This part closes the sealed electrics box of a pool robot and carries its pump. Datum: the middle of the box's opening, at rim level; y rearward, z up.

- Box: opening 204 x 101 mm in walls 3 mm thick, with a flange 15 mm wide round them. Ten 3.5 mm screws at (±35, ±64), (±97, ±64), (±115.5, -5.5). A 3 mm O-ring lies in a groove 2.2 mm deep, centred 5.5 mm outside the opening.
- Pump motor, 1.05 kg, upright at (0, -4.5): 64 mm across, 72 long, face at z = 65, four 3.5 mm screws on a 74 mm circle. Its 53 mm nose rises 16 mm above the face with an O-ring, and must reach the water.
- Pump duct: seat at z = 92, four 2.9 mm screws on a 43 mm radius. Water enters under it.
- Panel connector, M16, at (-68, -23.5).
- Two foam floats at (±85, 34.5), undersides at z = 9, one 3.5 mm screw each. Each has an 8.2 mm hole for a post, through the 13.5 mm of foam under its screw's washer, and two slots 44 mm long across the robot, 2.3 mm wide and 4 mm deep, 18 mm ahead of and 14 mm behind its screw.
- Left gear motor, in the box: its gearbox, 36 mm across, lies across the robot from x = 41.5 to 81, with its axis at y = 31.2, z = -22.7.

Sealing must hold under constant immersion.

A flat lid alone would bow between its screws and release the O-ring. I use glass-filled PP for stiffness in water, and put a rib 2.4 mm thick and 5.5 mm high directly over the seal line. A full seat squeezes the ring by 0.8 of 3 mm, or 27 %. A lift of 0.3 mm between screws, still to be tested, would leave 17 %.

The motor is taller than the box allows, so a tower rises from the 3 mm plate to z = 79. The motor screws up against bosses inside it. Its nose passes a sleeve of 53.2 mm bore, flared at the foot so that the O-ring slides in uncut.

Four bosses on the tower hold the duct 13 mm above its roof, which leaves the ring of openings that feeds the pump. Posts and low ribs locate the floats, and the ribs stop them from turning on their single screws. Small pegs under the plate centre the cover in the box. A short rib under it, at x = 55, ends 0.3 mm above the left gear motor and catches it in a knock.

Main inside corners are rounded by 1.5 mm and outer rib roots by 0.8 mm.

CAD program (CadQuery, mm):

```python
"""Box cover. Closes the box, and carries the pump motor in its tower, whose sleeve the motor's nose passes.

Drawn in the robot's coordinates: the brief's datum lies at (0, 85.5, 121), and the axes point the same way."""

import math
import cadquery as cq

DRAFT = 1
PILOT, BOSS = 0.8, 2.15  # hole and boss of a thread-forming screw, in screw diameters
UP, DOWN = (0, 0, 1), (0, 0, -1)
PUMP_Y = 81
WHEELBASE, AXLE_Z = 290, 70
MODULE = 2
RING_TEETH = 56
PINION_TEETH = 16
MESH = MODULE * (RING_TEETH - PINION_TEETH) / 2
DRIVE_ANGLE = {1: 135, -1: 191}
DRIVES = {s: (WHEELBASE / 2 + MESH * math.cos(math.radians(a)), AXLE_Z + MESH * math.sin(math.radians(a))) for s, a in DRIVE_ANGLE.items()}  # y and z
RIB_FILLET = 0.8  # at the roots of ribs and bosses
BOX_HALF = 105
BOX_FRONT = 32
BOX_REAR = 139
BOX_RIM = 121
BOX_WALL = 3
BOX_FLANGE = 15
GROOVE_OUT = 2.5
BOX_RIB = 5.5  # height of the ribs on the box's cover
BOX_SCREWS = [*[(x, y) for x in (-97, -35, 35, 97) for y in (BOX_FRONT - 10.5, BOX_REAR + 10.5)], (-BOX_HALF - 10.5, 80), (BOX_HALF + 10.5, 80)]
SADDLE_X = {1: 55, -1: -20}
TOWER_R = 46.5
TOWER_TOP = 200
PUMP_FACE = 186
PUMP_PCD = 74
NOSE_D = 53
DUCT_Z = 213
DUCT_SCREW_R = 43
FLOAT_AT = (85, 120)
INLET_AT = (-68, 62)
GEARMOTOR_D = 36  # gearbox diameter


def lean(height, draft=DRAFT):
    return abs(height) * math.tan(math.radians(draft))


def peg(at, d, length, way=UP, draft=DRAFT):
    """A boss, pin or hole of diameter d at its foot, which narrows along its way."""
    return cq.Solid.makeCone(d / 2, d / 2 - lean(length, draft), length, cq.Vector(*at), cq.Vector(*way))


def rectangle(width, height, r=0):
    sketch = cq.Sketch().rect(width, height)
    return sketch.vertices().fillet(r) if r else sketch


def pad(x0, x1, y0, y1, z0, z1, r=0, draft=DRAFT):
    """A rib, pad or pocket with that outline at z0, which narrows toward z1."""
    width, height = abs(x1 - x0), abs(y1 - y0)
    foot = rectangle(width, height, r)
    plane = cq.Workplane("XY", origin=((x0 + x1) / 2, (y0 + y1) / 2, z0))
    if not draft:
        return plane.placeSketch(foot).extrude(z1 - z0)
    less = 2 * lean(z1 - z0, draft)
    end = rectangle(width - less, height - less, max(r - less / 2, 0.3) if r else 0)
    return plane.placeSketch(foot, end.moved(cq.Location(cq.Vector(0, 0, z1 - z0)))).loft(ruled=True)


def turned(points, at=(0, 0, 0)):
    """A body of revolution from (radius, height) points."""
    return cq.Workplane("XZ", origin=at).polyline(points).close().revolve(360, (0, 0, 0), (0, 1, 0))


def pilot(at, d, deep, way=DOWN):
    return peg(at, PILOT * d, deep, way, 0.55)


def polar(r, degrees):
    return r * math.cos(math.radians(degrees)), r * math.sin(math.radians(degrees))


def box_outline(grown, z0, z1, draft=0):
    return pad(-BOX_HALF - grown, BOX_HALF + grown, BOX_FRONT - grown, BOX_REAR + grown, z0, z1, 8 + grown, draft)


def tower(depth):
    foot = BOX_RIM + (1 if not depth else -1)
    return turned([(0, foot), (TOWER_R - depth + lean(TOWER_TOP - foot), foot), (TOWER_R - depth, TOWER_TOP - depth), (0, TOWER_TOP - depth)], (0, PUMP_Y, 0))


PUMP_SCREWS = [(x, PUMP_Y + y) for x, y in (polar(PUMP_PCD / 2, a) for a in (0, 90, 180, 270))]
DUCT_SCREWS = [(x, PUMP_Y + y) for x, y in (polar(DUCT_SCREW_R, a) for a in (45, 135, 225, 315))]
FLOAT_Z, FLOAT_KEY, FLOAT_KEYS = BOX_RIM + BOX_WALL + BOX_RIB + 0.5, 4, (-18, 14)

top, r = BOX_RIM + BOX_WALL, NOSE_D / 2 + 0.1

cover = box_outline(BOX_FLANGE, BOX_RIM, top).union(tower(0)).cut(tower(BOX_WALL))
cover = cover.union(peg((0, PUMP_Y, TOWER_TOP - 1), 2 * r + 6.2, TOWER_TOP - PUMP_FACE - 1.5, DOWN, 0.55))

# foot of the tower, and its roof's corners with the wall and the sleeve
cover = (
    cover.edges("%CIRCLE")
    .filter(lambda e: e.radius() > 25 and min(abs(e.Center().z - z) for z in (top, TOWER_TOP - BOX_WALL)) < 0.01)
    .fillet(BOX_WALL / 2)
)

for s in (1, -1):
    cover = cover.union(pad(s * (TOWER_R - 1), s * (BOX_HALF + GROOVE_OUT), 88, 90, top - 1, top + BOX_RIB))
for x, y in ((-BOX_HALF + 4.7, 84), (BOX_HALF - 4.7, 84), (60, BOX_FRONT + 4.7), (60, BOX_REAR - 4.7)):
    cover = cover.union(peg((x, y, BOX_RIM + 1), 3, 3.5, DOWN))  # pilots
cover = cover.union(
    box_outline(GROOVE_OUT + 1.2, top - 1, top + BOX_RIB, 1).cut(box_outline(GROOVE_OUT - 1.2, top + BOX_RIB + 0.5, top - 2, 1))
)  # keeps the cover flat over the seal
x, (y, z) = SADDLE_X[1], DRIVES[1]
cover = cover.union(pad(x - 1.2, x + 1.2, y - 5, y + 5, BOX_RIM + 1, z + GEARMOTOR_D / 2 + 0.3))

for x, y in PUMP_SCREWS:
    cover = cover.union(peg((x, y, TOWER_TOP - 1), BOSS * 3.5 + 0.3, TOWER_TOP - 1 - PUMP_FACE, DOWN))
    cover = cover.cut(pilot((x, y, PUMP_FACE), 3.5, 11, UP))
cover = cover.cut(turned([(0, PUMP_FACE), (r + 1, PUMP_FACE), (r + 0.12, PUMP_FACE + 2.6), (r, TOWER_TOP), (0, TOWER_TOP)], (0, PUMP_Y, 0)))
for x, y in DUCT_SCREWS:
    cover = cover.union(peg((x, y, TOWER_TOP - 1), BOSS * 2.9 + 0.4, DUCT_Z - TOWER_TOP + 1))
    cover = cover.cut(pilot((x, y, DUCT_Z), 2.9, 11.5))

for s in (1, -1):
    x, y = s * FLOAT_AT[0], FLOAT_AT[1]
    cover = cover.union(peg((x, y, top - 1), BOSS * 3.5 + 0.6, FLOAT_Z + 13 - top + 1))
    for e in FLOAT_KEYS:
        cover = cover.union(pad(x - 22, x + 22, y + e - 1.2, y + e + 1.2, top - 1, FLOAT_Z + FLOAT_KEY))
    cover = cover.cut(pilot((x, y, FLOAT_Z + 13), 3.5, FLOAT_Z + 10 - top))

# roots of the ribs and bosses on the plate, without the plate's own rim and the tower's foot
cover = (
    cover.edges(cq.selectors.BoxSelector((-BOX_HALF - 5, BOX_FRONT - 7, top - 0.01), (BOX_HALF + 5, BOX_REAR + 7, top + 0.01)))
    .filter(lambda e: math.hypot(e.Center().x, e.Center().y - PUMP_Y) > TOWER_R + 3.3)
    .fillet(RIB_FILLET)
)

below = cq.Workplane("XY", origin=(0, 0, BOX_RIM - 1))
cover = cover.cut(below.pushPoints(BOX_SCREWS).circle(4 / 2).extrude(5))
cover = cover.cut(below.pushPoints([INLET_AT]).circle(16.2 / 2).extrude(5))

result = cover
```
